Dropped goods and careless feet threaten the safety scanners on the two rear corners of a driverless truck. Each scanner is 72 mm wide and 76 deep, and sits against a flat upright steel face above a horizontal rim. Heights count from the rim. The scanner's top is at 94 mm and its scan plane at 75; it sweeps 275 degrees about an axis 44 mm in front of its back. Two M5 threads in its back, 38 mm up and 40 apart, take screws from behind the steel face, and its lead leaves at 22 mm. The beam must stay free. 400 guards a year serve both corners.

The guard can use the scanner's own screws: its back plate is clamped between the steel face and the scanner. It is 6 mm S355MC, a steel made for bending, cut by laser, bent and powder coated.

A roof bends forward from the back plate, its top 108 mm above the rim. It clears the scanner by 8 mm and reaches 4 past its front. Past the bend it is 80 mm wide, 4 more than the scanner on each side, and its front corners are rounded.

Only the back plate crosses the scan plane. At 66 mm wide it fills 37 degrees each side of straight back, and the scanner is blind there for 42.

Two 5.5 mm holes pass the screws and a 13 mm hole the lead. The shape is symmetrical, so one part fits both corners.

A careless foot sets the thickness. A person brings 1,000 N to the roof's front edge, 83 mm from the middle of the back plate. The plate is weakest at the screw holes, which leave 55 of its 66 mm: the section modulus there is 330 mm³ and the stress 252 MPa, below the yield point of 355. The front edge sinks by about 3 mm of the 8. Each screw is pulled with 1.2 kN; the M5 x 20 screws reach 6 mm into the scanner.

Thinner sheet would not do. At 2 mm the bend has a modulus of 44 mm³, and in DC01, which yields at 280 MPa at the most, 150 N fold it toward the scanner. Lips along the roof's sides would not help, as they stop short of the bend. At 5 mm even S355 would reach 360 MPa at the screw holes.

CAD program (FreeCAD, mm):

```python
"""Scanner guard. z = 0 is its lower edge, 2 mm above the rim; x = 0 is the steel face, and x points to the scanner's front."""

import math
import FreeCAD as App
import Part
from FreeCAD import Vector

GUARD_T, GUARD_H, SCANNER_L = 6, 106, 82  # S355MC: a foot's 1,000 N on the front edge gives 252 MPa at the screw holes
CLEARANCE = {3: 3.4, 4: 4.5, 5: 5.5, 6: 6.6, 8: 9, 10: 11, 12: 13.5, 16: 17.5, 20: 22}
AFT = Vector(1, 0, 0)

t, half, top = GUARD_T, 40, GUARD_H
front = SCANNER_L + 4
y = half - 7


def bend(r, start, end):
    """A quarter arc of the bent sheet, about the centre of its bend."""
    middle = Vector(2 * t - r * math.sqrt(0.5), y, top - 2 * t + r * math.sqrt(0.5))
    return Part.Arc(start, middle, end).toShape()


# The section of the bent sheet
outer = [Vector(front, y, top), Vector(2 * t, y, top), Vector(0, y, top - 2 * t), Vector(0, y, 0)]
inner = [Vector(t, y, 0), Vector(t, y, top - 2 * t), Vector(2 * t, y, top - t), Vector(front, y, top - t)]
section = Part.Wire([
    Part.makeLine(outer[0], outer[1]),
    bend(2 * t, outer[1], outer[2]),
    Part.makeLine(outer[2], outer[3]),
    Part.makeLine(outer[3], inner[0]),
    Part.makeLine(inner[0], inner[1]),
    bend(t, inner[1], inner[2]),
    Part.makeLine(inner[2], inner[3]),
    Part.makeLine(inner[3], outer[0]),
])
guard = Part.Face(section).extrude(Vector(0, -2 * y, 0))

# wider than the scanner, from just past the bend
roof = Part.makeBox(front - 2 * t - 2, 2 * half, t, Vector(2 * t + 2, -half, top - t))
corners = [e for e in roof.Edges
           if e.CenterOfMass.x > front - 0.01 and abs(e.CenterOfMass.y) > half - 0.01]
roof = roof.makeFillet(6, corners)
guard = guard.fuse(roof).removeSplitter()

holes = [Part.makeCylinder(CLEARANCE[5] / 2, t + 2, Vector(-1, y, 36), AFT) for y in (-20, 20)]
holes.append(Part.makeCylinder(13 / 2, t + 2, Vector(-1, 0, 20), AFT))
guard = guard.cut(holes)

result = guard
Part.show(result)
```
